Cover on the side of a robot's wrist, over the end of the pitch joint. Datum: joint axis on the wrist's flat face; X toward the gripper.
- The wrist's face is round behind the axis, R36, and runs on forward to X 100, 72 mm wide. It has M2.5 threads at (-16.5, ±28.6) and (52, ±28). Inside them it is open: a bore of R30 about the axis, and a cable slot 26 mm wide that runs on to X 46.
- A plastic cassette of flat cables stands 13.1 mm above the face. Its outline is R27.7 about the axis, with straight sides running to R9.7 corners about (44, ±12), cut off at X 41.5.
- The cassette must not turn when the cables drag on it.
- Knocks against door frames and seats; IP65; -20 to +60 °C.
- 40 a year.

This cover keeps water out and also keeps the cassette still. It is milled from 6061, stiff enough for knocks on a part that sticks out at the wrist.

The pocket follows the cassette's outline with 0.3 mm of play. Because that outline is not round, the pocket's straight sides stop it from turning. The pocket is 13.5 mm deep, 0.4 mm more than the cassette, so the screws press the rim onto the wrist and not onto the plastic.

Outside, the cap follows the wrist's R36 end and is 16 mm high, which leaves a 2.5 mm roof. The rim is 8 mm wide round the joint, and its outer 6 mm rest on the wrist. The four screws stand near its outer edge, so an unbroken strip is left inside them for sealant. At the two rear screws this strip is only 1.5 mm wide, so the sealant must go round their holes too. The heads are sunk 11 mm, which lets short M2.5 x 10 screws do.

Closed counterbores for the two rear screws would leave a wall of only 0.45 mm to the outside (36 - 33 - 2.55), which would tear in milling or fold at the first knock. These two are therefore open to the side, as notches 5.2 mm wide, down to the heads' seats. The heads still lie 0.75 mm inside the outline. A 2 mm chamfer helps the cap slide past obstacles.

The part in CadQuery (millimetres):

```python
"""Wrist cap. The origin is on the joint axis, 36 mm inside the wrist's flat face; the cap stands on that face, at Y -36, and rises toward -Y."""

import math
import cadquery as cq


def polar(radius, degrees, centre=(0, 0)):
    return centre[0] + radius * math.cos(math.radians(degrees)), centre[1] + radius * math.sin(math.radians(degrees))


def run_angles(wheels):
    """The direction of each straight run of a band that goes anticlockwise round (x, y, radius)."""
    return [math.degrees(math.atan2(b[1] - a[1], b[0] - a[0]) + math.asin((a[2] - b[2]) / math.dist(a[:2], b[:2])))
            for a, b in zip(wheels, wheels[1:] + wheels[:1])]


def band(plane, *wheels):
    """The outline of such a band, drawn on a workplane."""
    runs = run_angles(wheels)
    for i, (x, y, r) in enumerate(wheels):
        come, go = runs[i - 1], runs[i]
        turn = (go - come) % 360
        start, middle, end = (polar(r, come - 90 + turn * k / 2, (x, y)) for k in range(3))
        plane = plane.lineTo(*start) if i else plane.moveTo(*start)
        plane = plane.threePointArc(middle, end)
    return plane.close()


def level(y):
    """A workplane in X and Z that looks toward -Y."""
    return cq.Workplane("XZ", origin=(0, y, 0))


WRIST_R = 36
HEIGHT = 16
GRIP = 5
CLEARANCE = 2.9
HEAD_CLEARANCE = 4.5 + 2 * 0.3
WRIST_CAP_SCREWS = [polar(33, 120), polar(33, 240), (52, -28), (52, 28)]

cap = (
    band(level(-WRIST_R), (0, 0, WRIST_R), (52, -30, 6), (52, 30, 6))
    .extrude(HEIGHT)
    .faces("<Y").edges().chamfer(2)
)

wrist_cap_pocket = band(level(-WRIST_R), (0, 0, 28), (44, -12, 10), (44, 12, 10)).extrude(13.5)
cap = cap.cut(wrist_cap_pocket)

for angle in (120, 240):  # notches for the rear screws' heads; closed counterbores would leave a wall of only 0.45
    notch = (
        level(-WRIST_R - GRIP)
        .pushPoints([polar((33 + 40) / 2, angle)])
        .slot2D(40 - 33 + 2 * 2.6, 2 * 2.6, angle)
        .extrude(HEIGHT - GRIP)
    )
    cap = cap.cut(notch)

result = (
    cap.copyWorkplane(level(-WRIST_R - HEIGHT))
    .pushPoints(WRIST_CAP_SCREWS)
    .cboreHole(CLEARANCE, HEAD_CLEARANCE, HEIGHT - GRIP)
)
```
